This plate closes the service hatch in the back of a cleanroom robot's column and carries every line that enters; 1,500 are needed a year. Measured from the column's centre line and the table, the hatch is 128 mm wide from z = 36 to 256, with a foam gasket in a groove that reaches 8 mm beyond it, M4 threads at y = ±78 and z = 48, 130, 251 and 338, a foot that ends at z = 20, and a bracket that fills y = ±59 above z = 276. It takes M25 and M20 cable glands, two M12, two M14 and one M16 air fittings, a 15-pole and a 9-pole D-sub and an RJ45, all below an inside connector shelf at z = 230, which hangs on the plate by two M4 screws at y = ±48, z = 246, and plate and shelf must draw out together.

The job is a flat, stiff cover with many openings, so I laser-cut it from 2 mm DC01 and paint it. Every opening comes from the same cut, and no tool is needed.

The plate is 168 mm wide and runs from z = 23 to 358, 3 mm above the foot. A notch 124 mm wide, open above z = 275, leaves 3 mm beside the bracket. The two strips beside it reach the upper threads at z = 338.

Eight 4.5 mm holes lie outside the gasket, so the screws do not pierce the seal. Two more carry the shelf.

Glands and sockets all sit within the hatch's width. The glands lie on opposite sides, at z = 152 and 184. Air fittings lie lowest, from z = 48 to 72, with the D-subs above them. The holes for glands and air fittings are 0.4 mm over their threads.

The model, in OpenSCAD:

```openscad
// Connector plate, drawn flat: x runs across from the column's centre line (the brief's y), y up from the table (the brief's z), and z from the outer face toward the column.

$fn = 96;

CLEAR_M4 = 4.5;
SHEET_T = 2;
REAR_PLATE_HALF = 84;
REAR_PLATE_Z = [23, 358];
REAR_PLATE_NOTCH = [62, 275];
REAR_SCREWS = [for (z = [48, 130, 251, 338], s = [1, -1]) [s * 78, z]];
POWER_GLAND = [30, 152];
SIGNAL_GLAND = [-30, 184];
EXHAUST = [0, 60];
REAR_AIR = [[8, [[-20, 48], [20, 48]]], [6, [[-40, 72], [40, 72]]]];  // tube, places
// places across the plate
D_SUB_15_AT = [0, 98];
D_SUB_9_AT = [0, 120];
RJ45_AT = [42, 205];
SHELF_SCREWS = [[-48, 246], [48, 246]];
// screw pitch of each socket
D_SUB_15_PITCH = 33.3;
D_SUB_9_PITCH = 25;
RJ45_PITCH = 25;
RJ45_SIZE = [16, 15];
// IEC 60807-3, mounted from behind
D_SUB_15_CUT_OUT = [28.8, 11.4];
D_SUB_9_CUT_OUT = [20.5, 11.4];
D_SUB_LEAN = 10;
AIR_THREAD = [[6, 12], [8, 14], [10, 16]];  // tube, thread

module round_corners(r) {
    offset(r = r) offset(delta = -r) children();
}

module holes(d, at) {
    for (p = at) translate(p) circle(d = d);
}

module d_shape(length, width, r) {
    short = length / 2 - width * tan(D_SUB_LEAN);
    round_corners(r)
        polygon([[length / 2, width / 2], [-length / 2, width / 2],
                 [-short, -width / 2], [short, -width / 2]]);
}

// Cut-out and screw holes of a D-sub; the holes open into the cut-out.
module d_sub_holes(cut_out, pitch) {
    d_shape(cut_out[0], cut_out[1], 2);
    hull() holes(3.2, [[-pitch / 2, 0], [pitch / 2, 0]]);
}

// Cut-out and screw holes of a rectangular panel socket.
module socket_holes(size, pitch) {
    round_corners(1) square([size[0] + 0.4, size[1] + 0.4], center = true);
    holes(3.2, [[-pitch / 2, 0], [pitch / 2, 0]]);
}

module plate_outline(r) {
    z0 = REAR_PLATE_Z[0];
    z1 = REAR_PLATE_Z[1];
    notch = REAR_PLATE_NOTCH[0];
    floor_z = REAR_PLATE_NOTCH[1];
    // rounds the outer corners and those of the notch floor
    offset(r = r) offset(r = -2 * r) offset(delta = r)
        polygon([[REAR_PLATE_HALF, z0], [REAR_PLATE_HALF, z1], [notch, z1], [notch, floor_z],
                 [-notch, floor_z], [-notch, z1], [-REAR_PLATE_HALF, z1], [-REAR_PLATE_HALF, z0]]);
}

linear_extrude(SHEET_T)
difference() {
    plate_outline(3);
    holes(CLEAR_M4, concat(REAR_SCREWS, SHELF_SCREWS));
    holes(25.4, [POWER_GLAND]);  // M25 gland
    holes(20.4, [SIGNAL_GLAND]);  // M20 gland
    for (air = concat(REAR_AIR, [[10, [EXHAUST]]]))
        holes(lookup(air[0], AIR_THREAD) + 0.4, air[1]);
    translate(D_SUB_15_AT) d_sub_holes(D_SUB_15_CUT_OUT, D_SUB_15_PITCH);
    translate(D_SUB_9_AT) d_sub_holes(D_SUB_9_CUT_OUT, D_SUB_9_PITCH);
    translate(RJ45_AT) socket_holes(RJ45_SIZE, RJ45_PITCH);
}
```
